Design the fixed axle inside a robot's motor wheel. Distances run outward from its mounting face.

The support has a 20 mm centring bore and four 5.5 mm holes on a 34 mm circle. A 7.6 mm cable enters there, and its 13 cores must leave sideways between 22 and 33 mm.

Along the axle sit: a shaft seal for 28 mm (8 to 12 mm); a wheel bearing, 25 mm bore (13.5 to 20.5), which locates the wheel; the stator's carrier (33 to 37.5); two rotor bearings, 17 mm bore (40 to 50), pushed outward by a brake; the gear carrier, with a 15 mm bore and flats 13 mm apart (66 to 77.5); and a floating wheel bearing, 12 mm bore (78 to 86).

A kerb pushes the wheel up with 1000 N at 54 mm. The gear carrier transmits 27 N m. 600 a year.

The parts stack from the mounting face outward, so the axle steps down from 28 to 12 mm and everything slides on from one end. It is turned from 42CrMo4; journals and seal land are ground, and the rest is zinc plated.

The kerb load puts 569 N on the outer bearing. At the step to the 17 mm journal, 42 mm inboard, that is 24 N m or 50 MPa. Bending reverses as the robot turns, and the step's corner roughly doubles the stress, too close to aluminium's fatigue limit.

A 16 mm bore takes the cable, and a 9 mm side hole at 27.5 mm lets the cores out. The bore ends just beyond, so the steps from 17 mm down are solid.

Flats 18 and 13 mm apart hold the stator's and gear's carriers. Two ring grooves secure the locating bearing and take the brake's thrust. The 44 mm flange is 7 mm thick and tapped M5.

CAD program (CadQuery, mm):

```python
"""Axle."""

import math
import cadquery as cq

AXLE_PCD = 34
SPIGOT = 20
BEARINGS = {6805: (25, 37, 7), 6803: (17, 26, 5), 6001: (12, 28, 8), 6906: (30, 47, 9)}  # ISO 15: bore, outside, width
JOURNAL = {number: (bore + (-0.01 if number in (6805, 6001) else 0.01)) / 2 for number, (bore, _, _) in BEARINGS.items()}  # radii; a wheel's standing rings slide, the others are pressed
CABLE_EXIT = 27.5
CABLE_HOLE = 9
AXLE_BORE = 16
SPIGOT_NOTCH = 12
FLANGE_R = 22
FLANGE_T = 7
SEAL_R = 14
COVER_BEARING, ROTOR_BEARINGS, HUB_FLOOR, HUB_END = 13.5, (40, 45), 78, 86  # where the bearings start, and where the last one ends
FLOAT = 0.5  # the 6805 locates the wheel; the 6001 is free on the axle, so far from its shoulder
CARRIER_WEB = (33, 37.5)
SUN_WEB = (50, 56)
ROTOR_RING, JOURNAL_END = (1.6, 1), 53  # radial wall and thickness of the spiral ring that holds the rotor's bearings against the brake's thrust
STATOR_AF = 18
CARRIER_AF = 13
AXLE_FLATS = ((STATOR_AF, CARRIER_WEB[0], ROTOR_BEARINGS[0]), (CARRIER_AF, 66, HUB_FLOOR - FLOAT))
BORE_R, SPIGOT_R = AXLE_BORE / 2, SPIGOT / 2 - 0.02
AXLE = ((0, 34.8), (BORE_R, 30), (BORE_R, -2.5, 1), (SPIGOT_R, -2.5, 0.5), (SPIGOT_R, 0), (FLANGE_R, 0, 0.5), (FLANGE_R, FLANGE_T, 0.5), (SEAL_R, FLANGE_T),
        (SEAL_R, COVER_BEARING, 0.5), (JOURNAL[6805], COVER_BEARING), (JOURNAL[6805], CARRIER_WEB[0], 0.5), (10.005, CARRIER_WEB[0]), (10.005, ROTOR_BEARINGS[0], 0.5),
        (JOURNAL[6803], ROTOR_BEARINGS[0]), (JOURNAL[6803], JOURNAL_END, 0.5), (7.49, JOURNAL_END), (7.49, HUB_FLOOR - FLOAT, 0.3),
        (JOURNAL[6001], HUB_FLOOR - FLOAT), (JOURNAL[6001], HUB_END, 0.5), (0, HUB_END))
CLIP_Z = COVER_BEARING + BEARINGS[6805][2]
AXLE_GROOVE = (23.9, CLIP_Z, CLIP_Z + 1.3)
ROTOR_GROOVE = (16.2, SUN_WEB[0] - 0.1, SUN_WEB[0] + ROTOR_RING[1])  # DIN 471, 17 mm; its spare width lies under the bearing


def broken(profile):
    """The corners of a turned outline, with their chamfers cut."""
    out = []
    for before, (r, z, *chamfer), after in zip((profile[-1], *profile), profile, (*profile[1:], profile[0])):
        for other in (before, after) if chamfer else ():
            share = chamfer[0] / math.dist((r, z), other[:2])
            out.append((r + (other[0] - r) * share, z + (other[1] - z) * share))
        out += [] if chamfer else [(r, z)]
    return out


def groove(root, z0, z1, out):
    return cq.Workplane("XY").workplane(offset=z0).circle(out / 2).circle(root / 2).extrude(z1 - z0)


def flats(across, z0, z1):
    return cq.Workplane("XY").workplane(offset=z0).rarray(1, across + 10, 1, 2).rect(30, 10).extrude(z1 - z0)


axle = cq.Workplane("XZ").polyline(broken(AXLE)).close().revolve(360, (0, 0, 0), (0, 1, 0))
axle = axle.cut(groove(*AXLE_GROOVE, 26)).cut(groove(*ROTOR_GROOVE, 18))
for sizes in AXLE_FLATS:
    axle = axle.cut(flats(*sizes))

bolt_holes = cq.Workplane("XY").polarArray(AXLE_PCD / 2, 45, 360, 4).circle(5 / 2).extrude(FLANGE_T)
cable_hole = cq.Workplane("XZ").center(0, CABLE_EXIT).circle(CABLE_HOLE / 2).extrude(-13)
notch = cq.Workplane("XY").center(0, SPIGOT / 2).rect(SPIGOT_NOTCH, SPIGOT).extrude(AXLE[2][1])  # room for the lead's bend

result = axle.cut(bolt_holes).cut(cable_hole).cut(notch)
```
